The rover's wheels use a stiff pneumatic tyre on a rim that splits in two, so that the crew can change a tyre by hand. This job is the outboard half.

Datum: the wheel's axis and the plane where the halves meet, which lies 18 mm outboard of the tyre's middle. The tyre wants a 152.4 mm bead seat and flanges 176 mm across, 62 mm apart, so this half's flange starts 13 mm outboard of datum. Stay within 23 mm of datum, inside the tyre's face. The hub has a 39.8 mm pilot and four M8 threads on an 80 mm circle. Eight M5 bolts on a 130 mm circle join the halves. An 8 mm valve comes through 60 mm from the axis, in line with one M8.

At 3.5 bar the tyre pushes the halves apart with 10 kN. Landings add 600 N, and drive torque is 25 N m. Grit, mud, 4 a year.

Disc, bead seat and flange are one round shell of even thickness, and only four are needed. Spinning suits that: sheet is pressed over a turned mandrel, with no press tool, and hardly any metal is cut away. Milling it from solid would turn most of a thick blank into chips.

I use 3.04 mm 5052-H32, which forms well, with inside bends as large as the sheet is thick. The seat is 152.4 mm across and 13 mm wide, bends included. The flange leans outward by 2 mm up to its 176 mm edge, and the whole half ends 18 mm from datum, inside the tyre's face.

The holes are drilled in a jig after spinning. The eight 5.5 mm holes share the tyre's push: 10,000 / 8 = 1250 N a bolt, modest for M5. The 40 mm centre fits the hub's pilot, and the M8 holes are 8.4 mm. The valve gets 12 mm, so that it needn't line up exactly. Four 24 mm windows lighten the disc between the hub bolts. Paint keeps mud off the metal. The full 3.5 bar needs a proof test. The M5 bolts hold back 10 kN while there is air in the tyre, and nothing in their look tells the crew so. The disc's outboard face therefore says "Let all air out before loosening", in white paint under clear lacquer, between the M5 heads in line with each of the three M8 holes that have no valve. In three rows of 4 mm letters it is about 32 mm wide, and the heads leave 41 mm. Grit wears paint, so a warning that has become hard to read is painted afresh before the wheel is used again.

The part in FreeCAD (millimetres):

```python
"""Outer rim. z points outboard; the halves meet at z = -RIM_T, and z = 0 is the disc's outboard face."""

import math
import FreeCAD as App
import Part
from FreeCAD import Vector

PLATE_T = 3.04
CLEAR = {3: 3.4, 4: 4.5, 5: 5.5, 6: 6.6, 8: 8.4}
BEAD_R, BEAD_W, RIM_R, RIM_LEAN = 76.2, 62, 88, 2  # 6 inch bead seat
RIM_T, RIM_SPLIT, RIM_BEND, RIM_BOLT_R = PLATE_T, 18, PLATE_T, 65
RIM_WINDOW_D, RIM_WINDOW_R = 24, 44
VALVE_D = 8
VALVE_R = 60
WHEEL_BOLT_R = 40
PILOT_D = 40
Z = Vector(0, 0, 1)


def ring_of(radius, count, start=0):
    return [(radius * math.cos(a), radius * math.sin(a)) for a in (math.radians(start + 360 * k / count) for k in range(count))]


def hole(at, along, d, depth):
    """A drilled hole."""
    return Part.makeCylinder(d / 2, depth, at, along)


def rounded(points, radii):
    """A closed outline through the points, each corner rounded to its radius; 0 leaves it sharp."""
    corners = []
    for k, (p, radius) in enumerate(zip(points, radii)):
        u = (points[k - 1] - p).normalize()
        v = (points[(k + 1) % len(points)] - p).normalize()
        half = u.getAngle(v) / 2
        reach = radius / math.tan(half)
        middle = p + (u + v).normalize() * (radius / math.sin(half) - radius)
        corners.append((p + u * reach, middle, p + v * reach))
    edges = []
    for k, (start, middle, end) in enumerate(corners):
        edges.append(Part.LineSegment(corners[k - 1][2], start).toShape())
        if radii[k]:
            edges.append(Part.Arc(start, middle, end).toShape())
    return Part.Wire(edges)


WHEEL_BOLTS, RIM_BOLTS = ring_of(WHEEL_BOLT_R, 4, 45), ring_of(RIM_BOLT_R, 8, 22.5)
OUTER_RIM_DEPTH = BEAD_W / 2 - RIM_SPLIT
VALVE_WAY = Vector(1, 1, 0).normalize()
RIM_HOLES = ([hole(Vector(*p, -RIM_T), Z, CLEAR[8], RIM_T) for p in WHEEL_BOLTS] + [hole(Vector(*p, -RIM_T), Z, CLEAR[5], RIM_T) for p in RIM_BOLTS]
             + [hole(Vector(*p, -RIM_T), Z, RIM_WINDOW_D, RIM_T) for p in ring_of(RIM_WINDOW_R, 4)] + [hole(VALVE_WAY * VALVE_R - Z * RIM_T, Z, VALVE_D + 4, RIM_T)])


def rim_face(depth, inside):
    """Corners of a rim half's inner or outer face, from the pilot to the lip; the disc's inner face, in the shell's hollow, is the outboard one, z = 0."""
    t = 0 if inside else RIM_T
    lean = math.atan2(RIM_LEAN, RIM_R - BEAD_R)
    root = (BEAD_R - RIM_T + t, depth - RIM_T + (RIM_T - t) * (1 - math.sin(lean)) / math.cos(lean))
    lip = (RIM_R - (RIM_T - t) * math.sin(lean), depth - RIM_T + RIM_LEAN + (RIM_T - t) * math.cos(lean))
    return [Vector(x, 0, z) for x, z in ((PILOT_D / 2, -t), (root[0], -t), root, lip)]


depth = OUTER_RIM_DEPTH
holes = RIM_HOLES

inner, outer = rim_face(depth, True), rim_face(depth, False)
inner_radii = [0, RIM_BEND, RIM_BEND + RIM_T, 0]
outer_radii = [0, RIM_BEND + RIM_T, RIM_BEND, 0]
section = Part.Face(rounded(inner + outer[::-1], inner_radii + outer_radii[::-1]))
rim = section.revolve(Vector(0, 0, 0), Z, 360)
rim = rim.cut(holes)

# Painted on z = 0 between the M5 heads, at 135, 225 and 315 degrees: "Let all air out before loosening"
result = rim
Part.show(result)
```
